- A cross-tie between the two rear legs of a spraying drone. The legs splay outward, and a landing tries to spread them.
- At each end a nylon eye is bolted to a leg. The eyes' centres are 415.5 mm apart, and 235.5 mm above the ground.
- Each eye has a round socket, 16.1 mm in bore at its floor, 16.5 at its mouth and 23 mm deep, whose floor is 17 mm from the eye's centre. The joint is glued.
- Load: 0.95 kN of pull in a hard landing, and as much push if a skid catches.
- The tank's wall comes within 12.7 mm of the rail's axis.
- Two cable ties hold thin leads under it.
- Wet crops, mud and spray. One to a drone, 500 a year.

The load runs along the piece, and the sockets take a round end, so a straight tube sawn to length does the job with no other work. Between the socket floors it is 415.5 − 2 × 17 = 381.5 mm long.

I take 16 x 1 mm tube in 6061-T6. Its section is 47 mm², so 0.95 kN gives 20 MPa. Push is the harder case for a slender tie: with pinned ends it buckles at π² × 69,000 × 1331 / 415.5² = 5.3 kN, more than five times the load.

The glue has a gap of 0.05 mm at the socket's floor, 0.25 at its mouth, and π × 16 × 23 = 1156 mm² at each end, so it sees 0.8 MPa. No hole is drilled, which leaves the section whole.

Outside, the tube keeps 4.7 mm from the tank. Black anodising protects it from mud and spray.

CAD program (CadQuery, mm):

```python
"""Rear rail. The tube is drawn upright along z; z = 0 is its end, on one socket's floor, 17 mm from that eye's centre."""

import math
import cadquery as cq

STRUT_D, STRUT_WALL = 16, 1
EYE_T = 4
END_FLOOR = 17
LEG_X, LEG_Y, KNEE_Z = 150, 50, 430
LEG_LEAN, LEG_RAKE = 20, 60  # outward from upright; against the skid
LEG_CLAMP_D = 24
EAR_BOLT = 15
RAIL_Z = {-1: 190, 1: 232}  # front and rear, on the legs' axes


def sin(a):
    return math.sin(math.radians(a))


def cos(a):
    return math.cos(math.radians(a))


def make_ring(outside, bore, height):
    return cq.Workplane("XY").circle(outside / 2).circle(bore / 2).extrude(height)


def strut_length(eyes):
    return (eyes[1] - eyes[0]).Length - 2 * END_FLOOR


def leg_way(side=1, end=1):
    return cq.Vector(side * sin(LEG_RAKE) * sin(LEG_LEAN), end * cos(LEG_RAKE), -sin(LEG_RAKE) * cos(LEG_LEAN))


def on_leg(side, end, z):
    return cq.Vector(side * LEG_X, end * LEG_Y, KNEE_Z) + leg_way(side, end) * ((z - KNEE_Z) / leg_way().z)


EAR_FACE = LEG_CLAMP_D / 2


def ear_way(side, end):
    """Square to the leg, toward the other side of the aircraft."""
    inward = cq.Vector(-side, 0, 0)
    return (inward - leg_way(side, end) * inward.dot(leg_way(side, end))).normalized()


def bolt_way(end):
    """Along a leg clamp's bolt, toward its head."""
    return cq.Vector(0, -end * leg_way().z, leg_way().y).normalized()


def ear_point(side, end, z, out=0):
    return on_leg(side, end, z) + ear_way(side, end) * EAR_BOLT + bolt_way(end) * out


def rail_eyes(end):
    return [ear_point(side, end, RAIL_Z[end], EAR_FACE + EYE_T / 2) for side in (1, -1)]


d = STRUT_D
wall = STRUT_WALL
length = strut_length(rail_eyes(1))

result = make_ring(d, d - 2 * wall, length)
```
